A mower senses rain by the current that passes between two metal studs when drops bridge them. Both studs are alike, and 40,000 are needed each year.

- Each stands in a plastic housing, in a 3.1 mm hole that runs 8 mm from the outer face to the inner end of a boss. The holes are 16 mm apart.
- Outside, it must offer bare metal to the rain, without an edge that catches cloths or fingers, and rise no more than 2 mm.
- Inside, it connects to an M3 ring terminal 0.5 mm thick. An M3 nut, 2.4 mm high, is at hand. There is room for 16 mm below the outer face.
- The hole gets glue as a water seal.
- 3.3 V and a few milliamperes at most; no mechanical load beyond tightening the nut.
- Permanently outdoors, often wet, and never serviced.

The stud is contact, plug and terminal in one, and its bare surface must stay clean for years in the wet. That points to stainless steel 304 without a coating. It is a small headed pin with a thread, so it is cold headed from wire and thread-rolled.

The head is 5 mm across and 1.4 mm high, with its edge rounded to 0.6 mm. It covers the glued hole and gives the drops something to wet. Between the two heads 11 mm of plastic remain.

The shank is 3 mm in diameter, which leaves 0.05 mm all round for glue, and 14 mm long. Boss, terminal and nut take 10.9 mm of that, so the nut is fully engaged.

The thread covers the last 7 mm. It begins 1 mm inside the boss, so the nut always clamps the terminal against the boss and never runs out of thread.

CAD program (build123d, mm):

```python
"""Rain pin."""

import math
from build123d import *

RAIN_PIN_L = 14
RAIN_THREAD = 7


def outline(corners, z=0, grow=0):
    """A closed wire through corners (x, y, radius), moved outward by grow."""
    points = [Vector(c[0], c[1], z) for c in corners]
    turn = math.copysign(1, sum(a.X * b.Y - b.X * a.Y for a, b in zip(points, points[1:] + points[:1])))
    runs = []
    for k, corner in enumerate(corners):
        come, go = (points[k] - points[k - 1]).normalized(), (points[(k + 1) % len(points)] - points[k]).normalized()
        bend = math.atan2(come.cross(go).Z, come.dot(go))
        out = Vector(come.Y + go.Y, -come.X - go.X).normalized() * turn
        convex = math.copysign(1, bend * turn)
        at = points[k] + out * (grow / math.cos(bend / 2))
        if len(corner) > 2 and corner[2]:
            radius = max(corner[2] + convex * grow, 0.4)
            leg = radius * math.tan(abs(bend) / 2)
            runs.append((at - come * leg, at - out * (convex * radius * (1 / math.cos(bend / 2) - 1)), at + go * leg))
        else:
            runs.append((at,))
    edges = []
    for run, following in zip(runs, runs[1:] + runs[:1]):
        if len(run) > 1:
            edges.append(Edge.make_three_point_arc(*run))
        edges.append(Edge.make_line(run[-1], following[0]))
    return Wire(edges)


def turned(profile):
    """A section (radius, z, corner radius) revolved about z."""
    return Solid.revolve(Plane.XZ.location * Face(outline(profile)), 360, Axis.Z)


def rain_pin_section(thread_r=1.5):
    """The M3 thread at its end takes the lug and its nut."""
    tip, run_out = -RAIN_PIN_L, RAIN_THREAD - RAIN_PIN_L
    return [(0, tip), (1.1, tip), (thread_r, tip + thread_r - 1.1), (thread_r, run_out), (1.5, run_out + 0.3), (1.5, 0), (2.5, 0), (2.5, 1.4, 0.6), (0, 1.4)]


with BuildPart() as pin:
    add(turned(rain_pin_section()))

result = pin.part
```
